Each leg of a cargo drone meets the underside of a level body plate, and your part joins the two. The leg leans outward by 20 degrees from upright. Datum is the point where its axis meets the plate's underside.

The leg is an 18 mm tube that ends 12.5 mm down the axis, with a 3.2 mm cross hole, level fore and aft, 32 mm down the axis. The plate is 2.5 mm thick. It has four 4.5 mm holes, 9 mm outward and 5 mm inward of the datum, each 17 mm fore and aft; M4 x 10 screws come through them from above.

A hard landing pushes 1.2 kN up each leg. The gear must come off the plate with ordinary keys, and mud and rain reach it. Make it for 480 pieces a year.

I split the job into a flange for the plate and a boss for the leg, milled in one piece from 6061-T6. Everything round the leg, boss, flange and bore, is cut along the leg's axis. Then the blank goes on an angle plate and the top is faced at 20 degrees, so the part lies flat under the plate.

The bore is 18.1 mm and 32 mm deep, almost twice the tube's diameter, which holds the leg against tipping. It ends 12 mm from the datum, so the tube stops 0.5 mm short of its floor and the cross bolt sets the leg's position.

The boss is 23 mm square with 8 mm corners, which leaves about 2.5 mm of wall at the flats. The flange measures 27 x 44 mm, just enough round the screws. On its thin, outward side there is still about 9.5 mm of metal for the screws, and the M4 threads engage for 7.5 mm. The part is tumbled and anodised.

The part in build123d (millimetres):

```python
"""Leg socket. Along the leg, from where its axis meets the bottom plate."""

import math
from build123d import *

def sin(degrees): return math.sin(math.radians(degrees))


def cos(degrees): return math.cos(math.radians(degrees))


SIDES = (1, -1)
LEAD_IN = 0.5
LEG_D = 18
SPLAY = 20
TUBE_FIT = 0.1
LEG_FLANGE, LEG_BOSS, LEG_SEAT, LEG_BOLT_AT = (27, 44, 4), (23, 8, 44), 12, 32
LEG_SCREWS = [(x, s * 17) for x in (9, -5) for s in SIDES]
CROSS_HOLE = 3.2


def half_section(outside, inside=None, axis=Axis.Z):
    """The section to revolve, from rows of (place along the axis, diameter)."""
    rows = outside + (inside[::-1] if inside else [(outside[-1][0], 0), (outside[0][0], 0)])
    with BuildSketch(Plane.XZ) as section:
        Polygon(*[(d / 2, at) if axis == Axis.Z else (at, d / 2) for at, d in rows], align=None)
    return section.sketch


def plain(start, end, d):
    return [(start, d), (end, d)]


SOCKET_FACE = Plane((0, 0, 0), x_dir=(cos(SPLAY), 0, -sin(SPLAY)), z_dir=(sin(SPLAY), 0, cos(SPLAY)))

with BuildPart() as socket:
    with BuildSketch(Plane.XY.offset(-LEG_SEAT)):
        RectangleRounded(*LEG_FLANGE)
    extrude(amount=2 * LEG_SEAT)
    split(bisect_by=SOCKET_FACE, keep=Keep.BOTTOM)
    with BuildSketch(Plane.XY.offset(-LEG_BOSS[2])):
        RectangleRounded(LEG_BOSS[0], LEG_BOSS[0], LEG_BOSS[1])
    extrude(amount=LEG_BOSS[2] - LEG_SEAT)
    revolve(half_section([(-LEG_BOSS[2], LEG_D + TUBE_FIT + 2 * LEAD_IN), *plain(LEAD_IN - LEG_BOSS[2], -LEG_SEAT, LEG_D + TUBE_FIT)]), Axis.Z, mode=Mode.SUBTRACT)
    with Locations(SOCKET_FACE):
        with Locations(*LEG_SCREWS):
            Hole(4 / 2)
    with Locations((0, 0, -LEG_BOLT_AT)):
        Cylinder(CROSS_HOLE / 2, LEG_FLANGE[1], rotation=(90, 0, 0), mode=Mode.SUBTRACT)

result = socket.part
```
